- Helps to cool a motor driver chip on a circuit board. The chip makes about 1 W; the board's copper takes most of it, and this part should shed at least 0.15 W when it is 50 K hotter than the air.
- Chip: 5 × 5 mm, top 0.9 mm above the board. An adhesive thermal pad, 0.25 mm thick, goes between.
- Free room from the chip's centre: 5.2 mm to the right, 5.5 mm below, 4.5 mm above, and more to the left. Nothing may stand higher than 7.7 mm above the board.
- Still air, no fan. The board may be mounted any way up.
- 2,000 a year, stuck on by hand.

Still air and 0.15 W call for surface more than for mass. A finned bar of 6063 gives that cheaply: saw it to length and only two cross cuts remain.

The base is 8.8 mm square, which leaves 0.3 mm to the nearest neighbour when it sits 0.2 mm low on the chip, and 1.5 mm thick to spread the heat from the 5 mm chip. Four fins, 1 mm thick with 1.6 mm gaps, bring it to 5 mm high. Its top is then 6.15 mm above the board, under the limit.

Plain fins work poorly when air rises across them, and here the board may hang any way. Two cross cuts of 1.5 mm turn the fins into twelve pins, open from all sides.

That leaves about 380 mm² of surface. At 10 W/m²K and 50 K it sheds 0.19 W. Black anodising helps it radiate.

The part in FreeCAD (millimetres):

```python
"""Heat sink."""

import math

import FreeCAD as App
import Part
from FreeCAD import Vector

SINK, SINK_H, SINK_BASE, SINK_FINS, SINK_FIN, SINK_CUT = 8.8, 5, 1.5, 4, 1, 1.5
SINK_CUTS = (-1.7, 1.7)


def sink_profile():
    """The extruded section, in y and z."""
    pitch = (SINK - SINK_FIN) / (SINK_FINS - 1)
    radius = 0.5
    mid = radius * (1 - math.sqrt(0.5))

    def point(y, z):
        return Vector(-SINK / 2, y, z)

    edges = []
    start = point(-SINK / 2, SINK_H)
    for k in range(SINK_FINS - 1):
        y = pitch * (k - (SINK_FINS - 2) / 2)
        left = y - (pitch - SINK_FIN) / 2
        right = y + (pitch - SINK_FIN) / 2
        a = point(left, SINK_H)
        b = point(left, SINK_BASE + radius)
        c = point(left + radius, SINK_BASE)
        d = point(right - radius, SINK_BASE)
        e = point(right, SINK_BASE + radius)
        f = point(right, SINK_H)
        edges += [
            Part.makeLine(start, a),
            Part.makeLine(a, b),
            Part.Arc(b, point(left + mid, SINK_BASE + mid), c).toShape(),
            Part.makeLine(c, d),
            Part.Arc(d, point(right - mid, SINK_BASE + mid), e).toShape(),
            Part.makeLine(e, f),
        ]
        start = f
    outer = Part.makePolygon([
        start,
        point(SINK / 2, SINK_H),
        point(SINK / 2, 0),
        point(-SINK / 2, 0),
        point(-SINK / 2, SINK_H),
    ])
    return Part.Face(Part.Wire(edges + outer.Edges))


sink = sink_profile().extrude(Vector(SINK, 0, 0))
for x in SINK_CUTS:
    sink = sink.cut(Part.makeBox(SINK_CUT, SINK, SINK_H, Vector(x - SINK_CUT / 2, -SINK / 2, SINK_BASE)))

result = sink.removeSplitter()
Part.show(result)
```
